- Needed: 12,000 a year, two in each servo motor.
- Seals a round cable of 7.5 mm where it enters a metal cover, and passes a 100 N pull from the cable to that cover.
- The cover's opening is an arch over a flat seat: 9 mm wide at 4.5 above the seat, 9 high, its legs spreading 3° toward the seat. The cable's axis is 4.5 above the seat.
- Measured from the foot of the outer face, the opening's inner face lies 8.2 mm back at the seat and 8.7 at the arch's top.
- A cable tie, 2.5 wide and 8.9 across, is drawn tight on the jacket just inside and pulls against this part.
- The cover is lowered over cable and bush together. Oily splashes, warm housing.

The cover comes down from above, so the bush has the arch's own section with a flat foot and needs no threading through a hole. Nitrile stands the oil, and the shape with its collar is pressed in a mould.

The section is 0.1 mm larger than the arch on each side, and the bore is 7.3 mm for the 7.5 mm cable. At the cable's height the wall is (9.2 − 7.3)/2 = 0.95 mm free and (9 − 7.5)/2 = 0.75 mm fitted, a squeeze of about a fifth.

The shank is 8.7 mm long, so the collar behind it clears the leaning inner face and closes on it at the top. The collar is 12 mm wide, 9 high and 0.6 thick, which leaves room for a steel plate between it and the tie. It reaches 1.5 mm past the arch on each side, but the tie's band, 8.9 mm across, is narrower than the 9 mm arch: only the tie's head, on one side, has metal behind it. Without the plate, the pull would shear the collar's two flanks at 100/(2 × 9 × 0.6) = 9.3 MPa, and at 4.6 MPa even if the collar were 1.2 thick, against a shear modulus of 1 to 2 MPa for nitrile, so the band could drag the collar into the arch.

The plate is asked of the cable's designer: stainless spring steel 1.4310 with a proof stress of at least 1,000 MPa, 0.6 mm thick, 12 wide and 9 high, free of burrs, with a 7.7 mm hole whose middle is 4.5 above the foot. It is threaded on the cable after the bush and before the tie. The band laps it by (8.9 − 7.7)/2 = 0.6 mm. Each side passes 50 N from the middle of that lap, 4.15 mm off the axis, to the middle of its lap on the cover, 5.25 mm off: 55 N mm, which bends the 0.65 mm strips above and below the hole at 55/(2 × 0.65 × 0.6²/6) = 705 MPa. A slot open at the foot would leave one strip, at twice that stress. That bush and plate hold 100 N is still to be tested.

The model, in FreeCAD:

```python
"""Cable bush."""

import math
import FreeCAD as App
import Part
from FreeCAD import Vector

MOUTH_R, MOUTH_L = 4.5, 7.2  # radius of the cover's arch, and 1 less than the arch's depth at the seat
COLLAR_W, COLLAR_T, BUSH_SQUEEZE = 12, 0.6, 0.1  # leaves room for a steel plate, 0.6 thick, between collar and tie
BUSH_L = MOUTH_L + 1.5
THICK_BUSH_BORE = 7.3


def slope(run, angle):
    return run * math.tan(math.radians(angle))


def mouth_section(grow=0):
    """The arch that the lead comes in by, seen along the lead, over the seat."""
    r = MOUTH_R + grow
    foot, top = Vector(r + slope(MOUTH_R, 3), 0, 0), Vector(r, 0, MOUTH_R)
    left_foot, left_top = Vector(-foot.x, 0, 0), Vector(-top.x, 0, top.z)
    sides = Part.makePolygon([left_top, left_foot, foot, top])
    arc = Part.Arc(top, Vector(0, 0, MOUTH_R + r), left_top).toShape()
    return Part.Face(Part.Wire(sides.Edges + [arc]))


bore = THICK_BUSH_BORE

bush = mouth_section(BUSH_SQUEEZE).extrude(Vector(0, BUSH_L, 0))

collar = Part.makeBox(COLLAR_W, COLLAR_T, 2 * MOUTH_R, Vector(-COLLAR_W / 2, BUSH_L, 0))
corners = [e for e in collar.Edges if e.BoundBox.YLength > COLLAR_T / 2]
collar = collar.makeFillet(1, corners)
bush = bush.fuse(collar).removeSplitter()

hole = Part.makeCylinder(bore / 2, BUSH_L + COLLAR_T + 2, Vector(0, -1, MOUTH_R), Vector(0, 1, 0))
bush = bush.cut(hole)

result = bush
Part.show(result)
```
